Each end of a motor's stator iron needs a piece that carries the coils where they turn round the teeth. Heights are from the end of the iron.

- Iron: bore 30.5 mm; nine teeth 5 mm wide; slots with flat ends 17.1 and 22.1 mm from the axis and 1.6 mm mouths, which must stay open.
- Wire: 600 V link. In the slots 0.2 mm film liners part it from the iron; they run on through this piece to 3 mm past the iron's end. Beyond them the wire keeps at least 3 mm from the iron. Coil heads reach 6.1 mm high and must not slip inward or outward during winding.
- On one end a sensor 2.4 mm thick lies on a coil head, and above it a ring-shaped circuit board, 45.8 mm outside and 31.6 mm inside, needs support.
- Room: a chamber outside, 48 mm across at the iron and 47.3 mm at 10 mm height; a 29.9 mm rotor inside.
- Temperature 140 °C; resin is poured round it later.
- 40,000 a year.

At 140 °C PBT is past its limit, so the piece is moulded in PPS with 40 % glass. It parts on its flat back; the outer wall, cheeks and hollows lean for release.

A 3 mm plate repeats the slots and teeth, so the liners pass through it and end flush with its face; together they set the wire's distance from the iron. Solid tooth caps would be the thickest places, so each has a 1.8 mm deep hollow on the iron side, which leaves about 1.2 mm all round.

A 1 mm outer wall and a small cheek on each tooth hold the coil heads between them. Both rise to 8.8 mm. Coil and sensor together need 6.1 + 2.4 = 8.5 mm, so the board rests on wall and cheeks with 0.3 mm to spare.

The outside is 47.2 mm at the iron and leans inward above the plate, so it stays clear of the narrowing chamber. The inside stands 0.3 mm back from the iron's bore, clear of the rotor.

The model, in CadQuery:

```python
"""End insulator."""

import math
import cadquery as cq

DRAFT = 1
CORE_DRAFT = 2
SLOTS, BORE = 9, 30.5
TOOTH_W, SLOT_MOUTH = 5, 1.6  # the mouth passes the winding needle; its width and depth set the inductance
SLOT_TOP, SLOT_FLOOR, SLOT_R = 17.1, 22.1, 0.6
INSULATOR_T, INSULATOR_H, INSULATOR_D, INSULATOR_WALL = 3, 8.8, 47.2, 1  # 3 of creepage from wire to iron
CAP_POCKET = (19.4, 5.4, 2.6, 1.8)  # radius, length, width and depth of the hollow in each tooth's cap
HALF_SLOT = 180 / SLOTS


def slope(height, angle):
    return height * math.tan(math.radians(angle))


def slot_half_width(x):
    return slope(x, HALF_SLOT) - TOOTH_W / 2 / math.cos(math.radians(HALF_SLOT))


def stator_slots():
    """The stator slots, each with its mouth running into the bore."""
    side = [(SLOT_FLOOR, slot_half_width(SLOT_FLOOR)), (SLOT_TOP, slot_half_width(SLOT_TOP)),
            (SLOT_TOP, SLOT_MOUTH / 2), (BORE / 2 - 1, SLOT_MOUTH / 2)]
    slot = (
        cq.Workplane("XY")
        .polyline([(x, -y) for x, y in reversed(side)] + side)
        .close()
        .extrude(INSULATOR_T)
    )
    slot = slot.edges("|Z").filter(lambda e: abs(e.Center().y) > SLOT_MOUTH).fillet(SLOT_R)
    slot = slot.edges("|Z").filter(lambda e: abs(e.Center().y) < SLOT_MOUTH).fillet(0.3)
    return (
        cq.Workplane("XY")
        .polarArray(0, HALF_SLOT, 360, SLOTS)
        .eachpoint(lambda loc: slot.val().moved(loc))
    )


def tooth_blocks(radius, length, width, corner, height, draft):
    """A drafted block with rounded corners on each tooth."""
    profile = cq.Sketch().rect(length, width).vertices().fillet(corner)
    return (
        cq.Workplane("XY")
        .polarArray(radius, 0, 360, SLOTS)
        .placeSketch(profile)
        .extrude(height, taper=draft)
    )


outer, inner, lean = INSULATOR_D / 2, BORE / 2 + 0.3, slope(INSULATOR_H, 0.6)
insulator = cq.Workplane("XY").circle(outer).circle(inner).extrude(INSULATOR_T).cut(stator_slots())

radius, length, width, depth = CAP_POCKET
insulator = insulator.cut(tooth_blocks(radius, length, width, 0.6, depth, CORE_DRAFT))

# Outer wall and a cheek on each tooth: they hold the coil heads and carry the ring board
wall = (
    cq.Workplane("XZ")
    .polyline([(outer - INSULATOR_WALL, INSULATOR_T), (outer, INSULATOR_T), (outer - lean, INSULATOR_H),
               (outer - INSULATOR_WALL + lean, INSULATOR_H)])
    .close()
    .revolve(360, (0, 0, 0), (0, 1, 0))
)
cheeks = tooth_blocks(inner + 0.7, 1.1, TOOTH_W - 0.2, 0.3, INSULATOR_H - INSULATOR_T, DRAFT)

result = insulator.union(wall).union(cheeks.translate((0, 0, INSULATOR_T)))
```
